- Sets how far a camera arm stands from the side of a laser welding head.
- Datum: the end face of the head's neck, Ø50 mm, with a spigot of Ø35.96 running on from it.
- The camera arm slides onto the same spigot. Its end face, 58 mm square, has to stop 8 mm from the neck. The square sits 1 mm off the spigot's axis, toward the fibre end of the head, so its nearest edge is 28 mm from that axis.
- A set screw then locks the arm to the spigot. The arm weighs roughly 1 kg and moves with the robot.
- It sits in the open, among fume and spatter.
- 300 a year.

The gap is 8 mm, so the ring is 8 mm long with flat, parallel faces. Because it fills the gap, the arm is pushed home against it and can't be set at a wrong distance before the screw is tightened.

The bore is 36 mm, which slides on the spigot with 0.04 mm of play. Outside it is 56 mm. That covers the neck's whole end face and comes flush with the nearest edge of the arm's 58 mm square, 28 mm from the axis, so nothing sticks out. It can't be any larger.

With about 1 kg to steady, strength doesn't matter. I turn it from 6061-T6 in one piece and anodise it against the fume. All four edges have a 0.5 mm chamfer, which helps it onto the spigot and keeps burrs off the seating faces.

The model, in CadQuery:

```python
"""Spacer ring."""

import cadquery as cq

LEAD_IN = 0.5

LOCK_RING = (56, 8)
HOLDER_SPIGOT = (36, 47)

result = (
    cq.Workplane("XY")
    .circle(LOCK_RING[0] / 2)
    .circle(HOLDER_SPIGOT[0] / 2)
    .extrude(LOCK_RING[1])
    .edges("%CIRCLE")
    .chamfer(LEAD_IN)
)
```
